Dealers open this cover to reach a servo motor's resolver and wiring, then close it again against coolant spray. It carries no load but knocks.

It closes a cast housing. From the housing's rear face: the bore is 160 mm and clear for 7 mm inward, with a lead-in that opens to 161.2 mm over the first 1.5 mm, and the outside is 185 mm. Four holes tapped M4, 10 deep, lie on a 171 mm circle at 45°. The nearest part inside, the end of the turning shaft, stays 10 mm from that face. Behind the housing there are 59 mm of free room.

Whatever seals the joint will stick after years of heat, and the dealer has only a screwdriver and hex keys. Nothing may stand proud that could catch a cable. Quantity: 1,200 a year.

The joint has to seal, come apart and seal again, so it uses an O-ring in a register and not a pasted face. The cover is A356, gravity die cast, with the register turned to 159.9 mm. It is 6.5 mm long, stays inside the clear bore and carries a groove 1.45 mm deep for a 2 mm cord.

The plate is 9 mm thick at the rim and 8 mm in the middle, stiff enough for knocks. Four counterbores, 8 mm wide and 4.2 mm deep, sink the M4 screw heads and leave 4.8 mm under them.

A stuck O-ring would hold the cover once the screws are out. Two notches opposite each other at the joint, 1.6 mm high and 5 mm deep, let a screwdriver lever it off. They end at a radius of 87.5 mm, well outside the 80 mm register, so they can't open a leak. The rear edge is rounded.

The part in build123d (millimetres):

```python
"""Rear cover."""

import math
from build123d import *

POCKET_DRAFT = 2
STOCK = 1.5  # on machined faces
CAST_FILLET, ROOT_FILLET = 4, 2
LEAD_IN = 0.5
SPIGOT_WALL = 5
SPIGOT_PLAY = 0.1
GROOVE_W = 2.65
GROOVE_DEPTH = 1.5
COVER_D = 185
COVER_T = 9
COVER_ROUND = 4
COVER_REGISTER_D, COVER_SPIGOT_L, COVER_GROOVE_AT, COVER_FLOOR = 160, 6.5, 3, 8
COVER_CIRCLE, COVER_HOLE, COVER_BORE, COVER_BORE_DEPTH = 171, 4.5, 8, 4.2
PRY_D, PRY_DEPTH, PRY_GAP, PRY_FROM = 25, 5, 1.6, 60  # two notches for a screwdriver to lever the cover off its O-ring


def tan(degrees):
    return math.tan(math.radians(degrees))


def polar(r, degrees):
    return r * math.cos(math.radians(degrees)), r * math.sin(math.radians(degrees))


def circle_of(d, count=4, start=45):
    return [polar(d / 2, start + 360 * k / count) for k in range(count)]


def half_section(points):
    """A section to revolve about Z, from (r, z) corners; a third number rounds that corner."""
    with BuildSketch(Plane.XZ) as section:
        Polygon(*[p[:2] for p in points], align=None)
        for r, z, radius in [p for p in points if len(p) == 3]:
            fillet(section.vertices().sort_by_distance((r, z, 0))[0], radius)
    return section.sketch


def ring_section(bore, outside, z0, z1, edge=0):
    with BuildSketch(Plane.XZ) as section:
        with Locations(((bore + outside) / 4, (z0 + z1) / 2)):
            Rectangle((outside - bore) / 2, abs(z1 - z0))
        if edge:
            chamfer(section.vertices(), edge)
    return section.sketch


def spigot_outline(d, length, way):
    """A register from its tip to its shoulder at z = 0."""
    r = (d - SPIGOT_PLAY) / 2
    return [(r - LEAD_IN, way * length), (r, way * (length - LEAD_IN)), (r, 0)]


def gland(d, z):
    return ring_section(d - 2 * GROOVE_DEPTH, d + 1, z - GROOVE_W / 2, z + GROOVE_W / 2)


COVER_SPOTS = circle_of(COVER_CIRCLE)
PRY_SPOTS = circle_of(COVER_D + PRY_D - 2 * PRY_DEPTH, 2, PRY_FROM)
COVER_SPIGOT = spigot_outline(COVER_REGISTER_D, COVER_SPIGOT_L, 1)


def cover_casting():
    back, tip, spigot, room = -COVER_T - STOCK, COVER_SPIGOT_L + STOCK, COVER_REGISTER_D / 2 + STOCK, COVER_REGISTER_D / 2 - SPIGOT_WALL
    with BuildPart() as casting:
        revolve(half_section([(0, back), (COVER_D / 2 + back * tan(POCKET_DRAFT), back, COVER_ROUND), (COVER_D / 2 + STOCK * tan(POCKET_DRAFT), STOCK),
                              (spigot + 0.3, STOCK, ROOT_FILLET), (spigot, tip), (room, tip), (room - 0.5, COVER_FLOOR - COVER_T, CAST_FILLET), (0, COVER_FLOOR - COVER_T)]), Axis.Z)
    return casting.part


with BuildPart() as cover:
    add(cover_casting())
    revolve(half_section([(0, COVER_SPIGOT_L), *COVER_SPIGOT, (COVER_D, 0), (COVER_D, 2 * COVER_SPIGOT_L), (0, 2 * COVER_SPIGOT_L)]), Axis.Z, mode=Mode.SUBTRACT)
    split(bisect_by=Plane.XY.offset(-COVER_T))
    revolve(gland(COVER_REGISTER_D, COVER_GROOVE_AT), Axis.Z, mode=Mode.SUBTRACT)
    with Locations(*[Pos(x, y, -COVER_T) * Rot(180, 0, 0) for x, y in COVER_SPOTS]):
        CounterBoreHole(COVER_HOLE / 2, COVER_BORE / 2, COVER_BORE_DEPTH, COVER_T)
    with BuildSketch():
        with Locations(*PRY_SPOTS):
            Circle(PRY_D / 2)
    extrude(amount=-PRY_GAP, mode=Mode.SUBTRACT)

result = cover.part
```
